Each of a quadcopter's two receiver aerials is a limp coaxial lead, 1.1 mm thick. It needs a stiff guide that holds it up and away from the propeller.

- The guide stands in a round seat, 3.1 mm in bore and 6 mm deep, with a shoulder at the bottom. The seat points 30.5° above the horizontal.
- The frame's metal top plate has its upper face 12.5 mm above that shoulder. The aerial's active end, a quarter wave at 2.4 GHz or 31 mm, must stand higher than this face.
- A shrink cap that fits a 3 mm end closes the top.
- Propeller tips pass 4.6 mm from the guide's axis, near its foot.
- Full thrust gives 10 g; crashes bend it.
- It must not screen the radio signal.

800 a year.

Metal and carbon would screen the aerial, so the guide is a nylon tube: PA6, 3 mm outside and 2 mm inside. The outside fits the 3.1 mm seat, where a drop of glue holds it, and keeps 3.1 mm to the propeller tips. The bore lets the 1.1 mm lead slide in easily.

The length follows from the angle. The tube rises 12.5 mm after 12.5 / sin 30.5° = 25 mm, and the active end needs another 31 mm, so 56 mm is the least. I cut it at 65 mm, which leaves some slack for placing the lead.

With 59 mm standing free, the tube's own weight of 0.3 g at 10 g bends its end by about 0.2 mm, even at a low modulus of 1 GPa.

Both ends are plain saw cuts. A broken tube is replaced from a length of stock.

The model, in CadQuery:

```python
"""Antenna tube."""

import cadquery as cq

AERIAL_D = 3
AERIAL_BORE = 2
AERIAL_L = 65

result = (
    cq.Workplane("XY")
    .circle(AERIAL_D / 2)
    .circle(AERIAL_BORE / 2)
    .extrude(AERIAL_L)
)
```
